- Closes the underside of a pool cleaner's dry motor box and carries its electronics. 20,000 a year.
- Datum: floor at mid-footprint; x, y, z in mm.
- Box: rim 109 x 303 with its face at z 54, opening 76 x 270. Sixteen 3.5 x 13 tapping screws come down through the rim, their heads at z 57.5: x ±49.5 at y ±20, ±60, ±100; and x ±32 at y ±146.5.
- Seal: 3 mm EPDM cord, running 3.9 outside the opening.
- Chassis: bosses end at z 50.5 at (±49.5, ±136), with 4.2 screws from above. Two of them, diagonally opposite, have 6.9 spigots. The chassis floor is at z 23.
- Control board: 64 x 96 x 1.6, connectors 11 high, 2.9 x 9.5 tapping screws at (±27, ±43).
- Leak sensor: must sit where water gathers first. It reaches 6.7 below its screw ear, which is 2 thick and takes one 2.9 x 9.5 tapping screw.
- Gear motors hang down to z 59.
- Outside pressure: 3 m of water.

Only 5 mm is left between the rim and the motors, so the board can't lie flat on a plain lid. I sink a well of about 71 x 176 mm to z 28. The board stands 7.5 mm above its floor and the connectors stay below the motors. The well is also the lowest point of the dry room, so the leak sensor gets a boss there. With the board on the lid, its leads can be plugged in beside the open box.

Glass-filled polypropylene keeps its stiffness in water. At 0.3 bar the 71 mm wide floor, 3.5 mm thick, sees about 6 MPa.

The cord lies in a groove 2.3 mm deep, which squeezes it by 0.7 mm. Ribs under the six screw pairs keep the rim flat between them. The screws of box and chassis stand outside the groove, so their holes need no seals. Those of the board and the leak sensor stand inside it, in blind holes that leave 2.3 mm of the well's floor. A spigot 2.5 mm high centres the lid in the box. A round hole and a slot locate it on the chassis.

CAD program (FreeCAD, mm):

```python
"""Motor box lid. Carries the board and the leak probe; it lies beside the box while the leads are plugged in."""

import math
import FreeCAD as App
import Part
from FreeCAD import Vector

DRAFT = 1
PILOT = 2.8
BOSS = 7.5
BIG_CLEAR = 4.5
BOX_X = 38
BOX_Y = 135
BOX_LOW = 54
BOX_WALL = 3.5
BOX_R = BOX_WALL / 2  # inside corners
RIM_X = 54.5
RIM_Y = 151.5
CORD_DEPTH = 2.3
LID_SCREWS = [(sx * 49.5, y) for sx in (-1, 1) for y in (-100, -60, -20, 20, 60, 100)] + [(sx * 32, sy * 146.5) for sx in (-1, 1) for sy in (-1, 1)]
BOX_MOUNT, BOX_DOWEL = (49.5, 136), 7
TRAY_X, TRAY_Y, TRAY_LOW = BOX_X - 2.4, 88, 28  # the lid's well for the board, whose air lifts the robot low down
BOARD_W = 64
BOARD_ENDS = (-40, 56)
BOARD_EDGE = 5
BOARD_Z = TRAY_LOW + 7.5
PROBE = (12, -79)
PROBE_SEAT = 7
CORD_OUT = 3.9


def tan(degrees):
    return math.tan(math.radians(degrees))


def both(u, v):
    return [(u, v), (-u, v)]


def four(u, v):
    return [(u, v), (-u, v), (-u, -v), (u, -v)]


def outline(plan, z, grow=0.0):
    """A closed wire at height z round a plan (half length in x, half length in y, corner radius), moved outward by grow."""
    x, y, r = plan
    arcs = []
    for k, (cx, cy) in enumerate(four(x - r, y - r)):
        angles = [math.radians(90 * k + a) for a in (0, 45, 90)]
        arcs.append([Vector(cx + (r + grow) * math.cos(a), cy + (r + grow) * math.sin(a), z) for a in angles])
    edges = []
    for k in range(4):
        edges.append(Part.Arc(*arcs[k]).toShape())
        edges.append(Part.LineSegment(arcs[k][2], arcs[(k + 1) % 4][0]).toShape())
    return Part.Wire(edges)


def prism(plan, start, end, draft=0, grow=0.0):
    """An extrusion from start to end that narrows by the draft."""
    if draft:
        return Part.makeLoft([outline(plan, start, grow), outline(plan, end, grow - abs(end - start) * tan(draft))], True, True)
    return Part.Face(outline(plan, start, grow)).extrude(Vector(0, 0, end - start))


def rib(y, start, end):
    """A cross rib at y that narrows by the draft."""
    wires = []
    for z in (start, end):
        inset = abs(z - start) * tan(DRAFT)
        points = [Vector(u, y + v, z) for u, v in four(47 - inset, 1.2 - inset)]
        wires.append(Part.makePolygon(points + points[:1]))
    return Part.makeLoft(wires, True, True)


def peg(at, d, start, end, draft=0):
    """A round boss or hole, d across at start, that narrows by the draft."""
    base, way, length = Vector(at[0], at[1], start), Vector(0, 0, end - start), abs(end - start)
    if draft:
        return Part.makeCone(d / 2, d / 2 - length * tan(draft), length, base, way)
    return Part.makeCylinder(d / 2, length, base, way)


def pilot(at, start, end, d=PILOT):
    """The hole for a tapping screw, drafted from its mouth at start."""
    return peg(at, d, start, end, 0.55)


BOARD_HOLES = [at for y in (BOARD_ENDS[0] + BOARD_EDGE, BOARD_ENDS[1] - BOARD_EDGE) for at in both(BOARD_W / 2 - BOARD_EDGE, y)]
BOARD_Y = -sum(BOARD_ENDS) / 2
BOARD_SCREWS = [(x, BOARD_Y + y) for x, y in BOARD_HOLES]
TRAY = (TRAY_X, TRAY_Y, 8)


def box_plan(grow=0.0):
    return (BOX_X + grow, BOX_Y + grow, 10 + grow)


def tray(grow=0.0, top=BOX_LOW + 3):
    """The well in the lid, grown by a wall."""
    well = prism(TRAY, top, TRAY_LOW - grow, DRAFT, grow - (BOX_LOW + 3 - top) * tan(DRAFT))
    floor = min(well.Faces, key=lambda f: f.CenterOfMass.z)
    return well.makeFillet(BOX_R + grow, floor.Edges)


low, (x, y) = BOX_LOW - BOX_WALL, BOX_MOUNT

lid = prism((RIM_X, RIM_Y, 8), BOX_LOW, low, DRAFT)

# backs the groove
backing = prism(box_plan(CORD_OUT + 3), low + 1, low - 1.5, 10).cut(prism(box_plan(CORD_OUT - 3), low + 1, low - 2, -10))
lid = lid.fuse(backing).removeSplitter()

# spigot
spigot = prism(box_plan(-0.2), BOX_LOW - 1, BOX_LOW + 2.5, 2).cut(prism(box_plan(-2.2), BOX_LOW - 1, BOX_LOW + 3, -2))
lid = lid.fuse(spigot).removeSplitter()

groove = prism(box_plan(CORD_OUT + 2), BOX_LOW - CORD_DEPTH, BOX_LOW + 1).cut(prism(box_plan(CORD_OUT - 2), BOX_LOW - 3, BOX_LOW + 2))
lid = lid.cut(groove).removeSplitter()

lid = lid.fuse([rib(v, low + 0.5, low - 7) for u, v in LID_SCREWS if u > BOX_X]).removeSplitter()

# the well's wall, with a radius in the corner where it meets its flared root
root = low - 1.5
wall = tray(BOX_WALL, low).fuse(prism(TRAY, low + 0.5, root, 10, BOX_WALL + 3)).removeSplitter()
corner = [
    e for e in wall.Edges
    if all(abs(p.Z - root) < 1e-3 and abs(p.X) < TRAY_X + 5 and abs(p.Y) < TRAY_Y + 5 for p in e.Vertexes)
]
lid = lid.fuse(wall.makeFillet(BOX_R, corner)).removeSplitter()

lid = lid.fuse([peg(at, BOSS, low + 1, low - 8.5, DRAFT) for at in LID_SCREWS]).removeSplitter()
lid = lid.cut(tray()).removeSplitter()

for at, top in [(PROBE, TRAY_LOW + PROBE_SEAT), *((at, BOARD_Z) for at in BOARD_SCREWS)]:
    lid = lid.fuse(peg(at, 6.5, TRAY_LOW - 1, top, DRAFT)).removeSplitter()
    lid = lid.cut(pilot(at, top, TRAY_LOW - 1.2, 2.3))

lid = lid.cut([pilot(at, low - 8.5, BOX_LOW + 1) for at in LID_SCREWS] + [peg(at, BIG_CLEAR, BOX_LOW + 1, low - 1) for at in four(x, y)])

r = BOX_DOWEL / 2  # a hole and a slot for the chassis' two spigots
z = BOX_LOW + 1
a, b = Vector(-x + r, -y + 0.6, z), Vector(-x - r, -y + 0.6, z)
c, d = Vector(-x - r, -y - 0.6, z), Vector(-x + r, -y - 0.6, z)
slot = Part.Wire([
    Part.Arc(a, Vector(-x, -y + r + 0.6, z), b).toShape(),
    Part.LineSegment(b, c).toShape(),
    Part.Arc(c, Vector(-x, -y - r - 0.6, z), d).toShape(),
    Part.LineSegment(d, a).toShape(),
])
lid = lid.cut([peg((x, y), BOX_DOWEL, z, low - 1), Part.Face(slot).extrude(Vector(0, 0, low - 1 - z))])

result = lid.removeSplitter()
Part.show(result)
```
